The idler roller of a parcel robot's conveyor turns on a fixed shaft, and a plug at each end of its tube holds the bearing, which makes 1,800 plugs a year. Measured inward from the tube's end, the tube is bored to 37 mm for a depth of 22 mm, and the 6001 bearing (12 x 28 x 8, inner ring 17 mm over its land) lies from 2 to 10 mm deep. The shaft's 12 mm neck passes out through the plug, a guide on the belt runs 1 mm beyond the tube's end, and each plug carries half of the belt's 600 N pull at about 455 rpm.

The outer ring turns with the roller under a load that stays in one direction, so it must sit tight or it will creep. The plug has to be tight in the tube as well, and that grip could squeeze the bearing's seat out of round. I therefore keep the two fits apart along the length.

Turned from 6061, the plug is 37.08 mm over its inner 10 mm only, and this land grips the tube. Over the bearing it is 36.92 mm and free. The seat is 27.98 mm, for a light press, and is cut in the same chucking as the land, so both run true to each other.

The bearing goes in from inside, against a 2 mm lip. The lip's 24 mm opening clears the shaft and the standing inner ring. The outer face ends flush with the tube, out of the belt guide's way.

The part in CadQuery (millimetres):

```python
"""Idler end."""

import cadquery as cq

LEAD_IN = 0.5
GRIP = 0.02
ROLLER_BEARING = (12, 28, 8, 17.1)
SEAT_LIP_D = 24
TUBE_SEAT_D = 37
PLUG_L = 22
PRESS = 0.08
IDLER_LIP = 2
IDLER_LAND = 10


def idler_end_section():
    """z = 0 is its outer face; the bearing goes in from inside. The tube grips only a land beyond the bearing, and leaves its seat round."""
    r, free, seat, land = (TUBE_SEAT_D + PRESS) / 2, (TUBE_SEAT_D - PRESS) / 2, (ROLLER_BEARING[1] - GRIP) / 2, IDLER_LAND - PLUG_L
    mouth = seat + 0.3
    return [(mouth, -PLUG_L), (r, -PLUG_L), (r, land), (free, land + LEAD_IN), (free, 0), (SEAT_LIP_D / 2, 0), (SEAT_LIP_D / 2, -IDLER_LIP),
            (seat, -IDLER_LIP), (seat, land + 1), (mouth, land)]


result = (
    cq.Workplane("XZ")
    .polyline(idler_end_section())
    .close()
    .revolve(360, (0, 0, 0), (0, 1, 0))
    .faces("<Z")
    .edges()
    .chamfer(LEAD_IN)
)
```
